The elbow of a welding robot holds two drives and carries the wire feeder. Datum: elbow axis at midplane; x toward the elbow motor, f forward, z up (mm).

- Elbow drive: seat x −59, facing −x; Ø112 body, Ø133 flange, sixteen M5 on Ø123. Peak 612 N m. Its grease must stay in.
- Elbow motor: face x 58; Ø80 pilot, four M6 on Ø100, Ø47 shaft seal.
- Roll drive: seat f 322, z 20, facing forward; Ø74 body, Ø95 flange, twelve M3 on Ø84.
- Roll motor: 60 square, 112 long, axis x −48, z 20, belted to the roll drive. Two sockets stand 15 out below it, f 150 to 194. It goes in last, from −x. Mount: two M5 at x −65, f 266, z −21 and 61.
- Feeder, 7 kg: four M8 at x ±28, f −5 and 170, z 96.
- Two Ø18 stop pins from x −85, at f 236, z −31 and f 178, z 71: 3.4 kN, 40 mm out.
- Light; spatter outside. 300 a year.

Two drives at right angles, a motor bay and a feeder seat make a hollow shape that would take many welded pieces. One cored sand casting in A356, tempered to T6, does it and stays light. It is milled from four sides.

A barrel of 168 mm diameter lies on the elbow axis, and a nose runs forward from it to the roll drive. Each has its own core. About 18 mm of metal stays between them, so the elbow's grease can't reach the belt. Plug ports above and below the motor change that grease.

The nose has walls of 7 to 9 mm. Its side opening is 66 mm high, which lets the 60 mm motor in with 3 mm to spare on each side. A notch 15 mm deep in its lower edge lets the motor's sockets pass, and a wider pocket takes the ears of its mount.

The stop pins sit 32 mm deep in cast bosses of at least 30 mm diameter, which leaves 6 mm round each hole. Two raised pads carry the feeder, so only small faces are milled on top.

The part in build123d (millimetres):

```python
"""Elbow housing. The origin, x and z are the brief's; forward (f) is -Y."""

import math
from bisect import bisect
from collections import namedtuple
from functools import cache
from itertools import accumulate
from build123d import *

X, Y, Z = Vector(1, 0, 0), Vector(0, 1, 0), Vector(0, 0, 1)
Holes = namedtuple("Holes", "at out d depth kind sink fine", defaults=("drill", None, None))  # kind: drill, blind, ream, tap, tap through; sink: counterbore (d, depth); fine: a fine thread's pitch
Bore = namedtuple("Bore", "at out steps")  # steps: (d, depth), (d, depth, FIT) or (d, depth, SEAL_FIT)
Pocket = namedtuple("Pocket", "at out size radius depth")
Flat = namedtuple("Flat", "at out size height")  # a milled face, with the height that is cleared above it
LEAD_IN = 0.5
FIT, SEAL_FIT = (LEAD_IN, 45), (1, 30)  # H7 bores, by their lead-in: its width, and its angle to the axis
PITCH = {3: 0.5, 4: 0.7, 5: 0.8, 6: 1, 8: 1.25, 10: 1.5, 12: 1.75, 25: 1.5, 50: 3, 56: 2}
DRAFT = 1.5
STOCK = 3
GAUGE = 6  # a key this wide drops into both notches across a joint when the axis stands at zero


def frame(at, out, across=None):
    """The plane through a point that looks along out."""
    return Plane(at, x_dir=across or (Y if abs(Vector(out).X) > 0.9 else X), z_dir=out)


def spots(plane, points, z=0):
    return [plane.from_local_coords((u, v, z)) for u, v in points]


def polar(radius, angle):
    return radius * math.cos(math.radians(angle)), radius * math.sin(math.radians(angle))


def ring(plane, circle, z=0):
    """The points of a bolt circle (diameter, count, thread); they straddle the plane's x axis."""
    return spots(plane, [polar(circle[0] / 2, 360 * (k + 0.5) / circle[1]) for k in range(circle[1])], z)


def grid(u, v):
    return [(a * u / 2, b * v / 2) for a in (-1, 1) for b in (-1, 1)]


def lean(height, angle=DRAFT):
    return abs(height) * math.tan(math.radians(angle))


def thread_pitch(holes):
    return holes.fine or PITCH[holes.d]


def notch(at, out, along, length, depth=GAUGE):
    """One half of a joint's zero mark."""
    return Pocket(at, out, (length, GAUGE) if frame(at, out).x_dir == along else (GAUGE, length), 2.5, depth)


ELBOW_OFFSET = 20
Servo = namedtuple("Servo", "name side lengths flange bolts pilot shaft key end_thread sockets socket mouth grams")
ELBOW_SERVO = Servo("AC servo motor 90 frame, 400 V 750 W, 2.4 N m, 5000 rpm, 24 V brake, 23 bit absolute encoder", 90, (92, 38, 30), 10, (100, 4, 6), (80, 3), (16, 35), 5, 5, (104, 138), (22, 36), Z, 3900)
Reducer = namedtuple("Reducer", "name ratio flange rear front output case_bolts output_bolts thread_depth bore grams")
ELBOW_GEAR = Reducer("cycloidal reducer, two-stage size 25N with input gear, 126 to 1, 245 N m", 126, (133, 20), (112, 24), (111, 34), (92, 40), (123, 16, 5), (66, 9, 8), 16, 22, (1500, 2100, 220))
ROLL_GEAR = Reducer("strain wave reducer, hollow shaft unit size 20, 80 to 1, 34 N m", 80, (95, 8), (74, 25.5), (74, 18), (62, 21), (84, 12, 3), (46, 8, 4), 8, 27, (938, 276, 120))
ELBOW_SEAL = (30, 47, 7)
Plug = namedtuple("Plug", "d pitch length collar key ring")  # DIN 908, on a DIN 7603 A ring (bore, outside, thickness)
GREASE_PLUG = Plug(8, 1, 8, (12, 3), 4, (8.2, 12, 1))


def ports(at, out, depth, spot_face=(14, 0.5)):
    return Holes(at, out, GREASE_PLUG.d, depth, "tap through", spot_face, GREASE_PLUG.pitch)


Stop = namedtuple("Stop", "d seated free sleeve")  # sleeve: d, length
ELBOW_PIN = Stop(18, 32, 50, (34, 42))
ELBOW_SEAT = frame((-59, 0, 0), -X)
ELBOW_RADIUS, ELBOW_LEFT, ELBOW_RIGHT, NOSE = 84, -92, 58, -338
LENGTHWISE = Plane((0, 0, 0), x_dir=Y, z_dir=X)  # rows: along, bottom, top, left, right, fullness, parting
NOSE_ROWS = [(NOSE - 6, -46, 86, -66, 66, 2, 0), (-290, -52, 88, -68, 64, 2.4, 0), (-200, -63, 90, -72, 60, 3.2, 0), (-100, -73, 88, -76, 57, 4, 0), (-10, -78, 78, -78, 54, 4, 0)]
NOSE_ROOM = [(-308, -42, 79, -59, 56, 2.3, 0), (-270, -47, 81, -62, 56, 2.6, 0), (-200, -56, 83, -65, 53, 3.2, 0), (-88, -66, 79, -68, 49, 4, 0)]
ELBOW_MOTOR = frame((ELBOW_RIGHT, 0, 0), -X, Z)
ROLL_SEAT = frame((0, NOSE + 16, ELBOW_OFFSET), -Y)
ROLL_CENTRES = 48
ADAPTER_BOLTS = (114, 6, 5)
ROLL_MOTOR = frame((-ROLL_CENTRES, -258, ELBOW_OFFSET), -Y, -X)
HATCH = frame((-85, -202, ELBOW_OFFSET), -X)  # side opening
HATCH_SIZE = (212, 116)
MOUNT_THICK = 16
MOUNT_LEDGE = -65
MOUNT_SPAN = 82
ELBOW_FACE = Flat((ELBOW_LEFT, 0, 0), -X, (176, 176), 12)
ELBOW_BORE = Bore(ELBOW_FACE.at, -X, [(136, 33), (ELBOW_GEAR.rear[0], 59, SEAL_FIT)])
ELBOW_CASE_TAPS = Holes(ring(ELBOW_SEAT, ELBOW_GEAR.case_bolts), -X, 5, 12, "tap")
ELBOW_MOTOR_FACE = Flat(ELBOW_MOTOR.origin, X, (170, 170), 12)
ELBOW_MOTOR_BORE = Bore(ELBOW_MOTOR.origin, X, [(ELBOW_SERVO.pilot[0], 4, FIT), (ELBOW_SEAL[1], 14, SEAL_FIT), (40, 24)])
ELBOW_MOTOR_TAPS = Holes(ring(ELBOW_MOTOR, ELBOW_SERVO.bolts), X, 6, 12, "tap")
NOSE_FACE = Flat((0, NOSE, ELBOW_OFFSET), -Y, (140, 140), 8)
ROLL_BORE = Bore(NOSE_FACE.at, -Y, [(97, 16), (ROLL_GEAR.rear[0], 32, FIT)])
ROLL_CASE_TAPS = Holes(ring(ROLL_SEAT, ROLL_GEAR.case_bolts), -Y, 3, 9, "tap")
HATCH_FACE = Flat(HATCH.origin, -X, (224, 146), 16)
MOUNT_MIDDLE = ROLL_MOTOR.origin.Y - MOUNT_THICK / 2
HATCH_POCKETS = [Pocket((HATCH.origin.X, MOUNT_MIDDLE, ELBOW_OFFSET), -X, (22, 104), 7, MOUNT_LEDGE - HATCH.origin.X),
                 Pocket(HATCH.origin - Y * 2, -X, (188, 66), 12, 42), Pocket(HATCH.origin + (0, 43, -34), -X, (82, 28), 7, 42)]
MOUNT_TAPS = Holes([(MOUNT_LEDGE, MOUNT_MIDDLE, ELBOW_OFFSET + s * MOUNT_SPAN / 2) for s in (-1, 1)], -X, 5, 13, "tap")
HATCH_SCREWS = grid(184, 92) + [(-6, -49), (-6, 49)]
HATCH_TAPS = Holes(spots(HATCH, HATCH_SCREWS), -X, 4, 10, "tap")
ELBOW_STOP_SPOTS = [(-34, 51), (24, -51)]
ELBOW_STOPS = Holes(spots(HATCH, ELBOW_STOP_SPOTS), -X, ELBOW_PIN.d, ELBOW_PIN.seated, "ream")
ELBOW_NOTCHES = [notch((ELBOW_LEFT, 0, -75), -X, Z, 22), notch((-63, NOSE, ELBOW_OFFSET), -Y, X, 14)]
FEEDER_PADS, FEEDER_PAD_SIZE, FEEDER_SEAT = (5, -170), (84, 26), 96
FEEDER_FACES = [Flat((0, y, FEEDER_SEAT), Z, (100, 40), 8) for y in FEEDER_PADS]
FEEDER_TAPS = Holes([(x, y, FEEDER_SEAT) for x in (-28, 28) for y in FEEDER_PADS], Z, 8, 14, "tap")
OUTLET = Holes([(20, -122, 92)], Z, 22, 20, sink=(28, 8))  # for the elbow motor's leads
ELBOW_PLUGS = ports([ELBOW_MOTOR.origin + Z * s * 56 for s in (1, -1)], X, 22)  # above and below the motor, clear of the feeder
NOSE_HOLE = Holes([(0, NOSE, ELBOW_OFFSET - ADAPTER_BOLTS[0] / 2)], -Y, 9, 32)  # a key reaches the forearm's screws through it, one by one; a rubber plug closes it
TIE_PIN = (6, 80)
ELBOW_TIE_HOLE = Holes([(-8, -124, 90)], Z, TIE_PIN[0], 14, "ream", (12, 2))


def section(x, y0, y1, z0, z1, n, mid, slope, side):
    """The outline across X at x: y0 to y1 wide at height mid, z0 to z1 high. n: 2 an ellipse, 3 full, 6 nearly square; (above, below) if they differ. Both halves lean in from mid by slope, the draft."""
    y, half, edges = (y0 + y1) / 2, (y1 - y0) / 2, []
    for high, power in zip((z1 - mid, z0 - mid), n if isinstance(n, tuple) else (n, n)):
        if abs(high) < 1e-6:
            edges.append(Edge.make_line((x, y1, mid), (x, y0, mid)))
            continue
        lean = min(slope * abs(high), 0.6 * half)
        turns = [k * math.pi / 400 for k in range(401)]
        rise = [abs(math.sin(t)) ** (2 / power) if 0 < k < 400 else 0 for k, t in enumerate(turns)]
        fine = [Vector(x, y + (half - lean * r) * math.copysign(abs(math.cos(t)) ** (2 / power), math.cos(t)), mid + high * r) for t, r in zip(turns, rise)]
        run = [0, *accumulate((b - a).length for a, b in zip(fine, fine[1:]))]
        spots = [(bisect(run, s := run[-1] * k / 12) - 1, s) for k in range(1, 12)]
        points = [fine[0], *(fine[i] + (fine[i + 1] - fine[i]) * ((s - run[i]) / (run[i + 1] - run[i])) for i, s in spots), fine[-1]]
        ways = [Vector(0, -lean, way * high).normalized() * (run[-1] / 12) for way in (1, -1)]
        edges.append(Edge.make_spline(points, ways, parameters=list(range(13)), scale=False))
    return Wire([edges[side < 0], Edge.make_line((x, y0, mid), (x, y1, mid))] if side else edges)


def rounded(s, depth, how):
    """Rows that close the end s over depth: a "dome", a barrel about "y" or "z" (which narrows at its tip, for draft), or "flat" with an edge of that radius."""
    x, y0, y1, z0, z1, n, mid = s
    y, out = (y0 + y1) / 2, []
    for f in (0.12, 0.2, 0.3, 0.4, 0.5, 0.6, 0.7, 0.8, 0.87, 0.93, 0.97, 0.99, 1):
        fy, fz = {"dome": (f, f), "y": (1, f), "z": (f, 1 - (1 - f) ** 4 * 1.3), "flat": (1, 1)}[how]
        edge = abs(depth) * (1 - f) * (how == "flat")
        out.append((x + depth * (1 - math.sqrt(1 - f * f)), y + (y0 - y) * fy + edge, y + (y1 - y) * fy - edge, mid + (z0 - mid) * fz + edge, mid + (z1 - mid) * fz - edge, n, mid))
    return out


def even(rows):
    """Rows at even steps, on curves that pass through the given ones and never overshoot them: a loft through uneven sections bulges."""
    flat = [(*r[:5], *(r[5] if isinstance(r[5], tuple) else (r[5], r[5])), r[6]) for r in rows]
    steps = [math.hypot(b[0] - a[0], max(abs(v - u) for u, v in zip(a[1:5], b[1:5]))) for a, b in zip(flat, flat[1:])]
    rates = [[(v - u) / h for u, v in zip(a, b)] for a, b, h in zip(flat, flat[1:], steps)]
    slopes = [rates[0], *([2 * p * q / (p + q) if p * q > 0 else 0 for p, q in zip(a, b)] for a, b in zip(rates, rates[1:])), rates[-1]]
    out, count = [], min(max(round(sum(steps) / 15), 20), 40)
    for i in range(count):
        s, k = i * sum(steps) / (count - 1), 0
        while k < len(steps) - 1 and s > steps[k]:
            s, k = s - steps[k], k + 1
        t, h = s / steps[k], steps[k]
        r = [(1 + 2 * t) * (1 - t) ** 2 * a + t * (1 - t) ** 2 * h * p + t * t * (3 - 2 * t) * b + t * t * (t - 1) * h * q for a, b, p, q in zip(flat[k], flat[k + 1], slopes[k], slopes[k + 1])]
        out.append((*r[:5], (r[5], r[6]), r[7]))
    return out


def laid(rows, wall, start, end, past):
    rows = [(*r[:5], r[5] if len(r) > 5 else 2.5, r[6] if len(r) > 6 else (r[3] + r[4]) / 2) for r in rows]
    if wall:
        slope = lambda k, i: (rows[min(k + 1, len(rows) - 1)][i] - rows[max(k - 1, 0)][i]) / (rows[min(k + 1, len(rows) - 1)][0] - rows[max(k - 1, 0)][0])
        rows = [(r[0], *(r[i] + wall * math.hypot(1, slope(k, i)) * (1 if i % 2 else -1) for i in range(1, 5)), *r[5:]) for k, r in enumerate(rows)]
    for way, how in ((1, start), (-1, end)):
        first, rest = (rows[0], rows[1:]) if way > 0 else (rows[-1], rows[-2::-1])
        first = (first[0] + way * (wall if how else -past * bool(wall)), *first[1:])
        rows = ((rounded(first, way * max(how[0] - wall, 1), how[1]) if how else [first]) + rest)[::way]
    return even(rows)


def body(rows, wall=0.0, start=None, end=None, side=0, past=1.0, draft=1.5, at=Plane.XY):
    """A smooth solid along X through rows (x, y0, y1, z0, z1, n, mid); n and mid may be left off; mid = z0 (a flat bottom) is for solid bodies with square or dome ends only.
    start, end: (depth, "dome", "y", "z" or "flat") closes that end inside the first or last x, round or with an edge radius, and the next row lies further in than depth; None cuts it square and leaves it open.
    With wall: the room inside, which runs past an open end. side: 1 or -1 gives only what lies above or below mid; a room then reaches 1 past it, so that a half shell is the one less the other. at: where X, Y and Z lie."""
    rows = [(*r[:6], r[6] - side * bool(wall)) for r in laid(rows, wall, start, end, past)]
    near = [(rows[max(k - 1, 0)], rows[min(k + 1, len(rows) - 1)]) for k in range(len(rows))]
    steep = [min(math.hypot(1, max(abs(b[1] - a[1]), abs(b[2] - a[2])) / (b[0] - a[0])), 4) for a, b in near]
    return Solid.make_loft([at * section(*r, math.tan(math.radians(draft)) * s, side) for r, s in zip(rows, steep)])


def outline(points):
    """A closed sketch through (x, y) or (x, y, corner radius)."""
    with BuildSketch() as sketch:
        with BuildLine():
            Polyline([p[:2] for p in points], close=True)
        make_face()
        for x, y, radius in (p for p in points if len(p) > 2):
            fillet(sketch.vertices().sort_by_distance((x, y, 0))[0], radius)
    face = sketch.face()
    return face if face.normal_at().Z > 0 else -face


def turned(profile, plane=Plane.XY):
    """The profile (r, z) revolved about the plane's z axis."""
    with BuildPart() as part:
        revolve(Plane(plane.origin, x_dir=plane.x_dir, z_dir=-plane.y_dir) * outline(profile), Axis(plane.origin, plane.z_dir))
    return part.part


def slab(plane, size, radius, height, taper=0):
    with BuildPart() as part:
        with BuildSketch(plane):
            if 2 * radius == min(size):
                SlotOverall(max(size), min(size), rotation=90 * (size[1] > size[0]))
            else:
                RectangleRounded(*size, radius) if radius else Rectangle(*size)
        extrude(amount=height, taper=taper)
    return part.part


def ridge(plane, size, radius, below, above):
    """A rib or lug across the parting plane, with draft to both sides."""
    with BuildPart() as part:
        add(slab(plane, size, radius, above, DRAFT))
        add(slab(Plane(plane.origin, x_dir=plane.x_dir, z_dir=-plane.z_dir), size, radius, below, DRAFT))
    return part.part


def roof(at, out, pull, reach):
    """What lies beyond the machining stock of a face that stands along the pull: the stock has draft to both sides."""
    crest = 1.5 + lean(reach)
    with BuildPart() as part:
        extrude(Plane(at, x_dir=pull, z_dir=pull.cross(out)) * outline([(-reach, 1.5), (0, crest), (reach, 1.5), (reach, 20), (-reach, 20)]), reach, both=True)
    return part.part


def blend(part, solid, radius):
    """Adds the solid, with a fillet where it meets the part."""
    before = part.part
    add(solid)
    seam = new_edges(before, solid, combined=part.part).filter_by(lambda e: all(s.shell().distance_to(e @ 0.5) < 0.01 for s in (before, solid)))
    fillet(seam, radius)


def hole_profile(h):
    top = [(0, 0), (h.sink[0] / 2, 0), (h.sink[0] / 2, -h.sink[1]), (h.d / 2, -h.sink[1])] if h.sink else [(0, 0), (h.d / 2, 0)]
    if h.kind == "ream" and h.d > 13:  # the drill's point stays under the reamed length
        return top + [(h.d / 2, -h.depth), (h.d / 2 - 0.25, -h.depth), (h.d / 2 - 0.25, -h.depth - 0.6), (0, -h.depth - 0.6 - (h.d / 2 - 0.25) * math.tan(math.radians(20)))]
    if h.kind == "blind":
        return top + [(h.d / 2, -h.depth - 0.6), (0, -h.depth - 0.6 - h.d / 2 * math.tan(math.radians(20)))]
    if h.kind != "tap":
        return top + [(h.d / 2, -h.depth), (0, -h.depth)]
    core, floor = round(h.d - thread_pitch(h) + 0.01, 1) / 2, h.depth + 3 * thread_pitch(h)
    return top + [(h.d / 2, -h.depth), (core, -h.depth), (core, -floor), (0, -floor - core * math.tan(math.radians(20)))]


def drill(*patterns):
    add([turned(hole_profile(h), Plane(p, z_dir=h.out)) for h in patterns for p in h.at], mode=Mode.SUBTRACT)


def bore(*bores):
    for b in bores:
        profile, level = [(0, 0)], 0
        for d, depth, *fit in b.steps:
            lead_in = [p for width, angle in fit for p in ((d / 2 + width, -level), (d / 2, -level - width / math.tan(math.radians(angle))))]
            profile += lead_in or [(d / 2, -level)]
            profile.append((d / 2, -depth))
            level = depth
        add(turned(profile + [(0, -level)], frame(b.at, b.out)), mode=Mode.SUBTRACT)


def skim(*flats):
    for f in flats:
        add(slab(frame(f.at, f.out), f.size, 0, f.height), mode=Mode.SUBTRACT)


def pocket(*pockets):
    for p in pockets:
        add(slab(frame(p.at, p.out), p.size, p.radius, -p.depth), mode=Mode.SUBTRACT)


@cache
def elbow_housing_skin():
    left, right = ELBOW_LEFT - STOCK, ELBOW_RIGHT + STOCK
    with BuildPart() as housing:
        add(body(NOSE_ROWS, at=LENGTHWISE))
        add(roof(NOSE_FACE.at, -Y, X, 70), mode=Mode.SUBTRACT)
        blend(housing, turned([(0, left), (ELBOW_RADIUS - lean(left), left, 5), (ELBOW_RADIUS, 0), (ELBOW_RADIUS - lean(right), right, 14), (0, right)], frame((0, 0, 0), X)), 10)
        add(slab(HATCH.offset(-62), [s + 4 for s in HATCH_SIZE], 18, 62 + STOCK, DRAFT))
        for seat in ELBOW_STOPS.at:
            add(turned([(0, STOCK), (16, STOCK), (16 + lean(70), -70), (0, -70)], frame(seat, -X)))
        for y in FEEDER_PADS:
            add(ridge(frame((0, y, FEEDER_SEAT + STOCK - 18), X), (FEEDER_PAD_SIZE[1], 36), 4, FEEDER_PAD_SIZE[0] / 2, FEEDER_PAD_SIZE[0] / 2))
    return housing.part


@cache
def elbow_housing_cores():
    with BuildPart() as nose:
        add(body(NOSE_ROOM, at=LENGTHWISE))
        add(turned([(0, -24), (34, -24), (34, 50), (0, 52)], ROLL_SEAT))
        add(slab(HATCH.offset(-45), (180, 62), 12, 75, DRAFT))
        add([turned([(0, 0), (16, 0), (15, -ELBOW_PIN.seated - 9, 5), (0, -ELBOW_PIN.seated - 9)], frame(seat, -X)) for seat in ELBOW_STOPS.at], mode=Mode.SUBTRACT)
    seat = ELBOW_SEAT.origin.X - STOCK
    barrel = turned([(0, ELBOW_LEFT - 30), (64, ELBOW_LEFT - 30), (65, ELBOW_LEFT), (65, seat, 3), (53, seat), (53, -36), (70, -30, 6), (70, 38, 8), (17, 38),
                     (16, ELBOW_RIGHT + 30), (0, ELBOW_RIGHT + 30)], frame((0, 0, 0), X))
    return [nose.part, barrel]


with BuildPart() as housing:
    add(elbow_housing_skin())
    add(elbow_housing_cores(), mode=Mode.SUBTRACT)
    skim(ELBOW_FACE, ELBOW_MOTOR_FACE, NOSE_FACE, HATCH_FACE, *FEEDER_FACES)
    pocket(*HATCH_POCKETS, *ELBOW_NOTCHES)
    bore(ELBOW_BORE, ELBOW_MOTOR_BORE, ROLL_BORE)
    drill(ELBOW_CASE_TAPS, ELBOW_MOTOR_TAPS, ROLL_CASE_TAPS, MOUNT_TAPS, HATCH_TAPS, ELBOW_STOPS, FEEDER_TAPS, OUTLET, ELBOW_PLUGS, NOSE_HOLE, ELBOW_TIE_HOLE)

result = housing.part
```
